- Carries the back end of a tubular cover round a shower outlet's valve body, and keeps splashes out of the hole in the tiles.
- Datum: the body's wall end, with distances forwards along its axis.
- Inside, it sits on a Ø29 spigot from 0 to 10; a larger shoulder begins at 10.
- Outside, it fits the cover's Ø58.3 bore, whose back edge is at 0. The cover is pushed on by hand from the front.
- The body can end up to 2.5 mm off the tiles. Disc and cover must then slide back together by that much and stay there by friction alone.
- The hole in the tiles is up to 50 mm across, and the tiles are uneven.
- Warm water, soap and cleaners; no pressure.
- 12,000 are needed a year.

Friction, sealing and uneven tiles all call for rubber, so this is one compression moulding in EPDM, which stands hot water and soap.

The hub's bore is 28.2 mm, stretched by 0.8 mm on the spigot. The hub is 8 mm long, so after sliding back 2.5 mm it still has about 4 mm of full bore on the spigot. A 3 mm web joins it to the rim.

The rim's bead is 58.9 mm across, 0.6 mm over the cover's bore. In front of the bead a taper runs down to 55.9 mm, so that the cover's edge rides up easily. The mould parts on the bead's crest.

A slanting lip about 0.9 mm thick stands 1 mm behind the cover's edge. It meets the tiles at about 55 mm diameter, outside the hole, and folds outwards as the cover closes up. The lip is thin enough to strip from the mould.

The part in FreeCAD (millimetres):

```python
"""Support disc."""

import FreeCAD as App
import Part
from FreeCAD import Vector

LEAD = 0.5
POCKET_LEAD = 1
SLEEVE_D = 60.3
SLEEVE_T = 1
DISC_T, DISC_HUB, DISC_WEB_AT, DISC_STRETCH = 3, 8, 4, 0.8  # the hub's stretch keeps the sleeve's setting
DISC_RIM, DISC_GRIP, DISC_BEAD_AT, DISC_LIP = 5, 0.6, 2.5, 1  # the lip stands proud of the sleeve and folds on the wall
LAND_D = 29

bore, bead = (LAND_D - DISC_STRETCH) / 2, (SLEEVE_D + DISC_GRIP) / 2 - SLEEVE_T
hub, rim, front = bore + DISC_T, bead - DISC_RIM, DISC_WEB_AT + DISC_T

profile = [
    (bore + LEAD, DISC_HUB), (bore, DISC_HUB - POCKET_LEAD), (bore, 0), (hub, 0), (hub, DISC_WEB_AT), (rim, DISC_WEB_AT),
    (rim, DISC_LIP), (rim + 3, -DISC_LIP), (rim + 3.5, 0.7 - DISC_LIP), (rim + 1.6, DISC_LIP),  # lip against the wall
    (bead - 1, DISC_LIP), (bead, DISC_BEAD_AT), (bead - 1.5, front),  # bead that grips the sleeve, behind a long lead-in
    (hub, front), (hub, DISC_HUB),
]
points = [Vector(r, 0, z) for r, z in profile]
disc = Part.Face(Part.makePolygon(points + points[:1])).revolve(Vector(0, 0, 0), Vector(0, 0, 1), 360)

# round the web's edges, at the hub, the rim and the bead
edges = [
    e for e in disc.Edges
    if isinstance(e.Curve, Part.Circle)
    and e.Curve.Radius > hub - 0.01
    and min(abs(e.Curve.Center.z - z) for z in (DISC_WEB_AT, front)) < 0.01
]
disc = disc.makeFillet(LEAD, edges)

result = disc
Part.show(result)
```
